This part carries the front spindle bearing of a rotary axis and, behind it, the pivots of a hand brake. Measure depths inward from the body's front face, on the spindle axis.

- Body: 56 bore, open from the front; four M5 threads on a 66 circle, at 45° to the upright.
- Bearing: 47 × 12, from 2.5 ahead of the face to 9.5 deep. Its outer ring takes thrust inward. A 78 cap, screwed to the body through this part, presses on that ring alone; the cap's flat face lies 4 ahead of the body.
- Spindle: 25 across, turning.
- Two brake jaws, 16 wide, starting at depth 32. They swing on hardened 8 mm pins, 7.5 either side of the middle and 19 below the axis.

The bearing brings 714 N radially. Each pin takes about 1.4 kN across, or 2.2 kN from a firm hand, halfway along its jaw. One is needed a year.

The pins decide the material. They stick out like cantilevers from a ring that has only 2.9 of wall inside them and 3.3 outside, so the housing is C45 steel, turned from bar.

Bearing seat, spigot and flange are cut in one chucking, which keeps the bearing concentric with the body's bore. The spigot is 55.98 across and 14 long. Behind it the tail drops to 55.5, so only the accurate part has to fit. The bearing is pressed into a 46.98 seat against a shoulder with a 41 opening.

The tail ends at depth 31.8, 0.2 short of the jaws, and its bore of 27 clears the spindle by 1 all round. The pin holes are reamed to 7.98 for a press fit, 12.5 deep.

The flange is 78 across but only 3.5 thick. The cap therefore stands 0.5 clear of it, and all the screws' force goes through the bearing's outer ring.

The part in CadQuery (millimetres):

```python
"""Bearing housing. Holds the front bearing and the brake's pins; z = 0 lies on the body's front face, z points out of the body and y down. Lengths named _Y run from the body's rear face, 70 behind the front one."""

import math
import cadquery as cq

BODY_L = 70
LEAD_IN = 0.5
FRONT_BEARING_Y = 60.5
RING_SEAT_D, THROAT_D = 46.98, 41  # N7
CAP_D = 78
HOUSING_FLANGE_T = 3.5  # 0.5 short of the cap, which must bear on the outer ring alone
HOUSING_D, HOUSING_FIT, HOUSING_FIT_L = 56, 0.02, 14
HOUSING_TAIL_D, HOUSING_BORE, HOUSING_THROAT_Y = 55.5, 27, 56  # its tail carries the brake's pins
CAP_CIRCLE, CAP_SCREW_ANGLES = 66, (45, 135, 225, 315)
BRAKE_Y = 30
BRAKE_W = 16
BRAKE_END_PLAY = 0.2
HOUSING_END_Y = BRAKE_Y + BRAKE_W / 2 + BRAKE_END_PLAY
PIVOT_X, PIVOT_UP = 7.5, -19
PIVOT_IN = 12
PIVOT_HOLE = 7.98
CLEAR = {3: 3.4, 4: 4.5, 5: 5.5}


def polar(r, angle):
    return r * math.cos(math.radians(angle)), r * math.sin(math.radians(angle))


def half_section(*points):
    """The section of a turned piece, from (diameter, z) points."""
    return cq.Workplane("XZ").polyline([(d / 2, z) for d, z in points]).close()


c, d, high = LEAD_IN, HOUSING_D - HOUSING_FIT, HOUSING_FLANGE_T
low, throat, shoulder = (y - BODY_L for y in (HOUSING_END_Y, HOUSING_THROAT_Y, FRONT_BEARING_Y))
housing = (
    half_section((HOUSING_BORE, low), (HOUSING_TAIL_D - 2 * c, low), (HOUSING_TAIL_D, low + c), (HOUSING_TAIL_D, -HOUSING_FIT_L - 1), (d, -HOUSING_FIT_L), (d, 0),
                 (CAP_D - 2 * c, 0), (CAP_D, c), (CAP_D, high - c), (CAP_D - 2 * c, high), (RING_SEAT_D + 2 * c, high), (RING_SEAT_D, high - c), (RING_SEAT_D, shoulder),
                 (THROAT_D, shoulder), (THROAT_D, throat), (HOUSING_BORE + 2 * c, throat), (HOUSING_BORE, throat - c))
    .revolve(360, (0, 0), (0, 1))
    .faces(">Z").workplane(origin=(0, 0, 0))
    .pushPoints([polar(CAP_CIRCLE / 2, a) for a in CAP_SCREW_ANGLES])
    .hole(CLEAR[5])
    .faces("<Z").workplane(origin=(0, 0, 0))  # seen from behind, local y points up
    .pushPoints([(side * PIVOT_X, PIVOT_UP) for side in (-1, 1)])
    .cskHole(PIVOT_HOLE, PIVOT_HOLE + 0.6, 90, PIVOT_IN + LEAD_IN)
)

result = housing
```
